Design the base of a small instrument case for a dry cabinet, 40 a year. Datum: underside, mid-width, front panel's outer face; x back, y left from the front, z up; mm. The rear face is at x=162.

The cover, a 222×61 C of 0.91 sheet with 3 mm inside radii, slides on from the front; its 17 mm returns end flush with the underside. M3 screws hold it at (32.5/129.5, ±101.5).

Floor (x, y): M4 at (32/92, ±82); M3 at (68.5/129, −70.7/75.3) and (17/145, ±79).

Front, z=33: snap-in bodies 41×24 at y=0, 54×22 at y=54, 12.7×19 at y=−52; a 12 mm bush, side flats 11 apart, at y=−33; 6.5 lamp holes at y=92, z=21/33/45.

Rear, z=36: DE-9 connectors at y=±45, M4 earth stud at y=−5.

Wire looms tie behind the front panel's top at y=−65, −26 and 24. Each control or connector takes a 50 N push.

One laser-cut sheet of galvanised steel, bent on a brake, gives the floor and both panels without tooling or joints.

The push on the 12 mm bush sets the thickness. The panel there is 24.7 wide between cut-outs, so 1.9 sheet sees 50 x 32 / (24.7 x 1.9² / 6) = 108 MPa, under the 140 I count on.

The panels are 218.6 wide and 59.3 high, which leaves 0.8 to the cover at the sides and top. Their tops turn in and 30° down, to stiffen them and to lead the cover on. Three tongues of the front lip, each with a 6 x 3 slot, take the loom ties.

Two side flanges step up by 0.91 so that the cover's returns fit flush below them. The step slopes at 8° for the brake, and round-ended slots 2.4 wide free its ends. The flanges overlap the returns by 13, with 4.2 holes for M3 clinch nuts. Cut-outs are 0.4 larger than the snap-in bodies.

CAD program (FreeCAD, mm):

```python
"""Chassis."""

import math

import FreeCAD as App
import Part
from FreeCAD import Vector

WIDTH, DEPTH, HEIGHT = 222, 162, 61
COVER_T = 0.91
RETURN = 17
CHASSIS_T, CHASSIS_R, SEAM = 1.9, 1.9, 0.4
PANEL_PLAY = 0.8  # room for two bends and both coats
CHASSIS_BEND = CHASSIS_R + CHASSIS_T
FLOOR_W = WIDTH - 2 * (RETURN + SEAM)
PANEL_W, PANEL_H, EAR_Z = WIDTH - 2 * (COVER_T + PANEL_PLAY), HEIGHT - COVER_T - PANEL_PLAY, 4.5
LIP_W, LIP_L, LIP_BEND, LIP_R = 214, 10, 120, 2  # each panel's top turns in and down: it stiffens the panel and leads the cover on
LIP_Z = PANEL_H - CHASSIS_BEND
LIP_TOP = App.Placement(Vector(CHASSIS_BEND, 0, LIP_Z), App.Rotation(Vector(0, 1, 0), LIP_BEND - 90)) * App.Placement(Vector(0, 0, CHASSIS_BEND), App.Rotation())
FLANGE_L = 111
FLANGE_Y = 107
JOGGLE_Y, JOGGLE_ANGLE = 87.3, 8
JOGGLE_RUN = COVER_T / math.tan(math.radians(JOGGLE_ANGLE))
RELIEF_W, RELIEF_Y = 2.4, 86
M3_HOLE = 3.4
M4_HOLE = 4.5
CLINCH_HOLE = 4.2
EARTH_HOLE = 4
COVER_SCREW_X, COVER_SCREW_Y = (32.5, 129.5), 101.5
COVER_SCREWS = [(x, s * COVER_SCREW_Y) for x in COVER_SCREW_X for s in (-1, 1)]
CLIP_X, CLIP_Y = (17, 145), 79
CLIPS = [(x, s * CLIP_Y) for x in CLIP_X for s in (-1, 1)]
STUDS = [(x, s * 82) for x in (32, 92) for s in (-1, 1)]
GRID = 2.54
BOARD_X = 86.5
BOARD_Y = 2.3
BOARD_HOLES = [(x, s * 73) for x in (-18, 42.5) for s in (-1, 1)]
PILLARS = [(BOARD_X + x, BOARD_Y + y) for x, y in BOARD_HOLES]
MODULE, SPACER, CHEEK = 3 * GRID, GRID, 4
BANK_W = 4 * MODULE + SPACER + 2 * CHEEK
BANK_H = 24
PANEL_Z = 33
CUT_PLAY = 0.4
DISPLAY_Y = 54
DISPLAY_W = 54
DISPLAY_H = 22
RESET_Y = -33
RESET_D = 12
RESET_FLATS = 11
ROCKER_Y = -52
ROCKER_W = 12.7
ROCKER_H = 19
LAMP_Y = 92
LAMP_HOLE = 6.5
LAMPS = {"power": PANEL_Z + 12, "healthy": PANEL_Z, "fault": PANEL_Z - 12}
REAR_Z, CONTROL_Y, INTERLOCK_Y, EARTH_Y = 36, -45, 45, -5
POST_PITCH = 25
POST_HOLE = 3.2
POSTS = [(y + s * POST_PITCH / 2, REAR_Z) for y in (CONTROL_Y, INTERLOCK_Y) for s in (-1, 1)]
BANK_TAB, NEAR_TAB, FAR_TAB = -65, -26, 24
TAB_L, TAB_W, TAB_BAR, SLOT_L, SLOT_W = 25, 10, 4, 6, 3

XZ = App.Rotation(Vector(1, 0, 0), 90)  # x along x, y along z
YZ = App.Rotation(Vector(1, 1, 1), 120)  # x along y, y along z


def arc(x, y, radius, start, end):
    """Start, middle and end of an arc about x, y; angles in degrees."""
    angles = [math.radians(a) for a in (start, (start + end) / 2, end)]
    return [Vector(x + radius * math.cos(a), y + radius * math.sin(a), 0) for a in angles]


def prism(pieces, length):
    """Extrude an outline of single points and arcs, joined in turn by straight lines."""
    edges = []
    for piece, following in zip(pieces, pieces[1:] + pieces[:1]):
        if len(piece) == 3:
            edges.append(Part.Arc(*piece).toShape())
        edges.append(Part.makeLine(piece[-1], following[0]))
    return Part.Face(Part.Wire(edges)).extrude(Vector(0, 0, length))


def with_mirrored(shape, x):
    """The shape and its mirror image about the plane at x."""
    return Part.makeCompound([shape, shape.mirror(Vector(x, 0, 0), Vector(1, 0, 0))])


def plate(x, y, width, height):
    """Rectangle of sheet, centred on x, y."""
    return Part.makeBox(width, height, CHASSIS_T, Vector(x - width / 2, y - height / 2, 0))


def hole(x, y, diameter):
    return Part.makeCylinder(diameter / 2, CHASSIS_T, Vector(x, y, 0))


def round_corners(sheet, radius):
    return sheet.makeFillet(radius, [e for e in sheet.Edges if e.BoundBox.ZLength > CHASSIS_T / 2])


def d_shape(width, height, radius):
    """Cutout for a D connector: a rounded trapezium with 10 degree sides, the long side up."""
    top = width / 2 + radius * (1 / math.tan(math.radians(40)) - 1)
    bottom = top - height / math.tan(math.radians(80))
    corners = [(-bottom, -height / 2), (bottom, -height / 2), (top, height / 2), (-top, height / 2)]
    return round_corners(prism([[Vector(x, y, 0)] for x, y in corners], CHASSIS_T), radius)


def panel_blank():
    """Either end of the chassis between its two bends, in y and z."""
    middle = (CHASSIS_BEND + LIP_Z) / 2
    ears = round_corners(plate(0, middle, PANEL_W, LIP_Z + CHASSIS_BEND - 2 * EAR_Z), LIP_R)
    web = plate(0, middle, FLOOR_W, LIP_Z - CHASSIS_BEND)
    top = plate(0, LIP_Z - EAR_Z / 2, LIP_W, EAR_Z)
    return ears.multiFuse([web, top]).removeSplitter()


def front_panel():
    reset_hole = hole(RESET_Y, PANEL_Z, RESET_D + CUT_PLAY).common(
        plate(RESET_Y, PANEL_Z, RESET_FLATS + CUT_PLAY, 2 * RESET_D))
    cuts = [reset_hole]
    for y, width, height in ((0, BANK_W, BANK_H), (DISPLAY_Y, DISPLAY_W, DISPLAY_H), (ROCKER_Y, ROCKER_W, ROCKER_H)):
        cuts.append(plate(y, PANEL_Z, width + CUT_PLAY, height + CUT_PLAY))
    cuts += [hole(LAMP_Y, z, LAMP_HOLE) for z in LAMPS.values()]
    return panel_blank().cut(cuts)


def rear_panel():
    cuts = [d_shape(20.5, 11.4, 3.35).translated(Vector(y, REAR_Z, 0)) for y in (CONTROL_Y, INTERLOCK_Y)]
    cuts += [hole(y, z, POST_HOLE) for y, z in POSTS]
    return panel_blank().cut(cuts)


def floor_blank():
    """The flat part of the floor, between the panels' bends and the joggles."""
    floor = plate(DEPTH / 2, 0, DEPTH - 2 * CHASSIS_BEND, FLOOR_W)
    slot_x = (FLANGE_L + RELIEF_W) / 2
    slot_y = RELIEF_Y + RELIEF_W / 2
    outer_y = RELIEF_Y + 2 * RETURN
    relief = prism([
        [Vector(DEPTH / 2 - slot_x - RELIEF_W / 2, outer_y, 0)],
        arc(DEPTH / 2 - slot_x, slot_y, RELIEF_W / 2, 180, 360),
        arc(DEPTH / 2 + slot_x, slot_y, RELIEF_W / 2, 180, 360),
        [Vector(DEPTH / 2 + slot_x + RELIEF_W / 2, outer_y, 0)],
    ], CHASSIS_T)
    cuts = [relief, relief.mirror(Vector(0, 0, 0), Vector(0, 1, 0))]
    cuts += [hole(x, y, M3_HOLE) for x, y in CLIPS + PILLARS]
    cuts += [hole(x, y, M4_HOLE) for x, y in STUDS]
    return floor.cut(cuts)


def tie_tabs():
    """Tongues of the front lip; x runs down the lip from its root. A tie goes through the slot and round the end."""
    tabs = []
    slot_x = TAB_L - TAB_BAR - SLOT_W / 2
    reach = (SLOT_L - SLOT_W) / 2
    for y in (BANK_TAB, NEAR_TAB, FAR_TAB):
        tab = round_corners(plate(TAB_L / 2, y, TAB_L, TAB_W), LIP_R)
        slot = prism([
            arc(slot_x, y + reach, SLOT_W / 2, 0, 180),
            arc(slot_x, y - reach, SLOT_W / 2, 180, 360),
        ], CHASSIS_T)
        tabs.append(tab.cut(slot))
    return Part.makeCompound(tabs)


bend = prism([
    arc(CHASSIS_BEND, CHASSIS_BEND, CHASSIS_BEND, 180, 270),
    arc(CHASSIS_BEND, CHASSIS_BEND, CHASSIS_R, 270, 180),
], FLOOR_W)
bends = with_mirrored(bend, DEPTH / 2)
bends.Placement = App.Placement(Vector(0, FLOOR_W / 2, 0), XZ)

front = front_panel()
front.Placement = App.Placement(Vector(0, 0, 0), YZ)
rear = rear_panel()
rear.Placement = App.Placement(Vector(DEPTH - CHASSIS_T, 0, 0), YZ)

lip_angle = math.radians(90 - LIP_BEND)
lip_run = Vector(LIP_L * math.cos(lip_angle), LIP_L * math.sin(lip_angle), 0)
outside = arc(CHASSIS_BEND, LIP_Z, CHASSIS_BEND, 180, 180 - LIP_BEND)
inside = arc(CHASSIS_BEND, LIP_Z, CHASSIS_R, 180 - LIP_BEND, 180)
curl = prism([outside, [outside[-1] + lip_run], [inside[0] + lip_run], inside], LIP_W)
curl = curl.makeFillet(LIP_R, [e for e in curl.Edges if e.Length < 1.1 * CHASSIS_T and e.CenterOfMass.y < LIP_Z - 1])
curls = with_mirrored(curl, DEPTH / 2)
curls.Placement = App.Placement(Vector(0, LIP_W / 2, 0), XZ)

tabs = tie_tabs().translated(Vector(0, 0, -CHASSIS_T)).transformed(LIP_TOP.toMatrix())

# The flanges step up by the cover's thickness, so that its returns lie flush with the floor
bend_run = (CHASSIS_R + CHASSIS_T / 2) * math.tan(math.radians(JOGGLE_ANGLE / 2))
low_y, low_z = JOGGLE_Y - bend_run, CHASSIS_BEND
high_y, high_z = JOGGLE_Y + JOGGLE_RUN + bend_run, COVER_T - CHASSIS_R
flange = prism([
    [Vector(RELIEF_Y, 0, 0)],
    arc(low_y, low_z, CHASSIS_BEND, -90, JOGGLE_ANGLE - 90),
    arc(high_y, high_z, CHASSIS_R, 90 + JOGGLE_ANGLE, 90),
    [Vector(FLANGE_Y, COVER_T, 0)],
    [Vector(FLANGE_Y, COVER_T + CHASSIS_T, 0)],
    arc(high_y, high_z, CHASSIS_BEND, 90, 90 + JOGGLE_ANGLE),
    arc(low_y, low_z, CHASSIS_R, JOGGLE_ANGLE - 90, -90),
    [Vector(RELIEF_Y, CHASSIS_T, 0)],
], FLANGE_L)
flanges = with_mirrored(flange, 0)
flanges.Placement = App.Placement(Vector((DEPTH - FLANGE_L) / 2, 0, 0), YZ)

chassis = floor_blank().multiFuse([bends, front, rear, curls, tabs, flanges]).removeSplitter()

holes = [Part.makeCylinder(CLINCH_HOLE / 2, 4 * CHASSIS_T, Vector(x, y, -CHASSIS_T)) for x, y in COVER_SCREWS]
holes.append(Part.makeCylinder(EARTH_HOLE / 2, 4 * CHASSIS_T, Vector(DEPTH - 2 * CHASSIS_T, EARTH_Y, REAR_Z), Vector(1, 0, 0)))

result = chassis.cut(holes)
Part.show(result)
```
